This member closes the left of a bench robot's base and carries one bridge column. 300 a year. Datum: machine centre; x right, y rearwards, z up from the bench, in mm.

- Outer face: x -340.
- Base plate: z 20 to 29.5, edge at x -334.5. M6 clearance holes at x -324, y -220, -80, 60, 238; 4 mm dowels at y -190, 125.
- Column, 28 x 120, on z 135, centred at y 212. M8 threads at x -324, y 160, 212, 264; dowels at x -316, y 160, 264. Cables enter at y 186, 238.
- Deck plank, 5 thick, flush with z 135, edge at x -309. M3 screws at x -304, y -230, 10, 252.
- Accessories clamp anywhere ahead of the column, along x -324.
- Rear panel at y 278.5: M4 at x -314.5, z 129 and x -334, z 33.8.
- Front panel outline (y, z): -266, 135; -305, 96; -305, 54; -293, 54; -293, 18.5.

The column presses down with 250 N; treat its foot as hinged.

Everything along this member repeats over its 583.5 mm, so I extrude it in 6063 and mill only the ends and holes. The section is a channel: a 5 mm web outside, a 12 mm top for the column, an 8.5 mm foot on the base plate and a 7 mm ledge under the plank. A T-slot in the top takes the accessories and leaves 5.5 mm beneath it.

The column's middle stands 11.5 mm inside the web's. The groove along the web's outer face, at z 54, leaves 4.2 mm of its 5. 250 N x 11.5 mm over 120 mm of 4.2 mm web bends it to about 8 MPa there.

The M8 screws go up from below, so the foot has 13.5 mm holes under them for head and key. Of each dowel pair, one enters a round hole and the other a slot with 0.75 mm of room each way; two round holes would fight over their spacing. At the front, top and foot are milled off, and the web alone runs on as a cheek with the panel's outline.

The part in build123d (millimetres):

```python
"""Left side."""

import math
from build123d import *

X, Y, Z = Vector(1, 0, 0), Vector(0, 1, 0), Vector(0, 0, 1)
ADD, CUT = Mode.ADD, Mode.SUBTRACT


def both(half, middle=0):
    return middle - half, middle + half


def grid(xs, ys, zs):
    """Every point that the given x, y and z values make."""
    xs, ys, zs = ([v] if isinstance(v, (int, float)) else v for v in (xs, ys, zs))
    return [(x, y, z) for x in xs for y in ys for z in zs]


def row(count, pitch, middle=0):
    return [middle + (k - (count - 1) / 2) * pitch for k in range(count)]


def frame(origin, z_dir=Z, x_dir=None):
    return Plane(origin, x_dir=x_dir, z_dir=z_dir).location


SHEET = 1.52
EDGE_BREAK = 0.2  # on the cut edges of sheets and extrusions that are too large for the tumbler
PITCH = {2: 0.4, 3: 0.5, 4: 0.7, 5: 0.8, 6: 1, 8: 1.25}  # ISO 261 coarse
CLEAR = {2: 2.4, 3: 3.4, 4: 4.5, 5: 5.5, 6: 6.6, 8: 9}  # ISO 273 medium
DOWEL_SLIP = 4.03
DOWEL_SLOT, DOWEL_FLOAT = 4.05, 0.75  # the milled slot for the second dowel of a pair: its width, and its room each way along the pair
KEY_WAY = 13.5  # passes the head of an ISO 4762 M8 on its driver
HALF, FRONT, REAR, DECK = 340, -305, 278.5, 135
FOOT_H = 20
BASE_T = 9.53
FLOOR, SKIRT = FOOT_H + BASE_T, FOOT_H - SHEET
SLOPE, CHIN, SETBACK, DECK_FRONT = 39, 54, 12, -248
NOSE = [(FRONT + SLOPE, DECK), (FRONT, DECK - SLOPE), (FRONT, CHIN), (FRONT + SETBACK, CHIN), (FRONT + SETBACK, SKIRT)]
SIDE_IN, SIDE_WEB, SIDE_TOP, SIDE_FOOT, SLOT_X = 310, 5, 12, 8.5, 324
PLANK_T = 5
LEDGE = 12
SIDE_SCREW_Y, PLANK_SCREW_Y = (-220, -80, 60, 238), (-230, 10, 252)
SIDE_DOWEL_Y, SIDE_SLOT_DEPTH = (-190, 125), 5
REAR_SIDE_SCREWS = [(SIDE_IN + 4.5, DECK - 6), (HALF - 6, FLOOR + SIDE_FOOT / 2)]
COLUMN_Y = 212
PORTS = row(3, 52)
FOOT_DOWELS = grid(-8, PORTS[::2], 0)


def shape(*corners, r=0):
    """A sketch through corners (u, v) or (u, v, radius); r rounds all the others."""
    radii = {c[:2]: c[2] if len(c) > 2 else r for c in corners}
    with BuildSketch(mode=Mode.PRIVATE) as sketch:
        Polygon(*radii, align=None)
        for radius in sorted(set(radii.values()) - {0}):
            spots = [c for c in radii if radii[c] == radius]
            fillet([v for v in sketch.vertices() if any(math.dist((v.X, v.Y), c) < 1e-4 for c in spots)], radius)
    return sketch.sketch


def mirrored(*corners):
    """The corners of one half, followed by their mirror images across the v axis."""
    return [*corners, *[(-c[0], *c[1:]) for c in reversed(corners)]]


def panel(us, vs, r=0):
    return shape((us[0], vs[0]), (us[1], vs[0]), (us[1], vs[1]), (us[0], vs[1]), r=r)


def slot(a, b, width):
    with BuildSketch(mode=Mode.PRIVATE) as sketch:
        with Locations(((a[0] + b[0]) / 2, (a[1] + b[1]) / 2)):
            SlotCenterToCenter(math.dist(a, b), width, rotation=math.degrees(math.atan2(b[1] - a[1], b[0] - a[0])))
    return sketch.sketch


def prism(axis, sketch, ends, mode=ADD):
    """Extrudes a sketch between two places on an axis; its u, v are y, z for x, x, z for y and x, y for z."""
    plane, way = {"x": (Plane.YZ, X), "y": (Plane.XZ, Y), "z": (Plane.XY, Z)}[axis]
    extrude(Pos(way * min(ends)) * plane.location * sketch, amount=abs(ends[1] - ends[0]), dir=way, mode=mode)


def block(xs, ys, zs, mode=ADD):
    with Locations((min(xs), min(ys), min(zs))):
        Box(*(abs(b - a) for a, b in (xs, ys, zs)), align=Align.MIN, mode=mode)


def boss(points, out, d, height, mode=ADD):
    with Locations(*[frame(p, out) for p in points]):
        Cylinder(d / 2, height, align=(Align.CENTER, Align.CENTER, Align.MIN), mode=mode)


def drill(points, out, d, depth):
    """Holes from points on a face that looks along out."""
    boss(points, -out, d, depth, CUT)


def tap(points, out, m, depth, blind=True):
    drill(points, out, m, depth)
    if blind:
        drill(points, out, round(m - PITCH[m], 1), depth + 2 * PITCH[m])


def break_edges(edges, size):
    if size:
        chamfer(edges, size)


def side_section(hand):
    """Channel with a T-slot on top, a ledge for the deck and a rebate for the base plate; hand is 1 on the right."""
    web, under, ledge = HALF - SIDE_WEB, DECK - SIDE_TOP, DECK - PLANK_T
    t_slot = [(SLOT_X + u, DECK - v) for u, v in mirrored((2.6, 0), (2.6, 2), (4.8, 2), (4.8, 6.5))]
    groove = [(HALF, CHIN - 1, 0), (HALF - 0.8, CHIN, 0), (HALF, CHIN + 1, 0)]
    corners = [
        (web, SKIRT),
        (HALF, SKIRT),
        *groove,
        (HALF, DECK),
        *t_slot,
        (SIDE_IN, DECK),
        (SIDE_IN, ledge, 0),
        (SIDE_IN - LEDGE, ledge),
        (SIDE_IN - LEDGE, under),
    ]
    corners += [(web, under, 2), (web, FLOOR + SIDE_FOOT, 2), (SIDE_IN + 4, FLOOR + SIDE_FOOT), (SIDE_IN + 4, FLOOR), (web, FLOOR)]
    return shape(*[(hand * c[0], *c[1:]) for c in corners], r=0.4)


def side_dowels(hand):
    """Where the base plate's pair of dowels and the column's pair enter a side, each from front to rear."""
    x = hand * SLOT_X
    return grid(x, SIDE_DOWEL_Y, FLOOR), [(x + hand * u, COLUMN_Y + v, DECK) for u, v, _ in FOOT_DOWELS]


edge = EDGE_BREAK
hand = -1
edge = edge

with BuildPart() as part:
    prism("y", side_section(hand), (FRONT, REAR))
    block((hand * (SIDE_IN - 2 * LEDGE), hand * (HALF - SIDE_WEB)), (FRONT, DECK_FRONT + 0.2), (0, DECK), CUT)
    cheek = shape((REAR, DECK), *NOSE[:3], (*NOSE[3], 7.5), NOSE[4], (REAR, SKIRT))
    prism("x", cheek, both(HALF + 1), Mode.INTERSECT)
    nose = part.edges().filter_by_position(Axis.Y, FRONT - 1, FRONT + SLOPE).filter_by(Plane.YZ)
    break_edges(nose.filter_by(lambda line: abs(line.center().Z - CHIN) > SETBACK), edge)
    x = hand * SLOT_X
    tap(grid(x, SIDE_SCREW_Y, FLOOR), -Z, 6, SIDE_FOOT, False)
    ports = [COLUMN_Y + y for y in PORTS]
    drill(grid(x, ports, DECK), Z, CLEAR[8], SIDE_TOP)
    drill(grid(x, ports, FLOOR), -Z, KEY_WAY, SIDE_FOOT)
    (base_slot, base_hole), (column_slot, column_hole) = side_dowels(hand)
    drill([base_hole], -Z, DOWEL_SLIP, SIDE_FOOT)
    drill([column_hole], Z, DOWEL_SLIP, SIDE_TOP)
    for (u, v, z), inward in ((base_slot, 1), (column_slot, -1)):  # the holes locate, the slots only align
        prism("z", slot(*[(u, y) for y in both(DOWEL_FLOAT, v)], DOWEL_SLOT), (z, z + inward * SIDE_SLOT_DEPTH), CUT)
    for y in both(26, COLUMN_Y):  # cable ways into the column
        prism("z", panel(both(9, x), both(17, y), 5), (DECK - SIDE_TOP, DECK), CUT)
    tap(grid(hand * (SIDE_IN - LEDGE / 2), PLANK_SCREW_Y, DECK - PLANK_T), Z, 3, SIDE_TOP - PLANK_T, False)
    tap([(hand * u, REAR, v) for u, v in REAR_SIDE_SCREWS], Y, 4, 8)

result = part.part
```
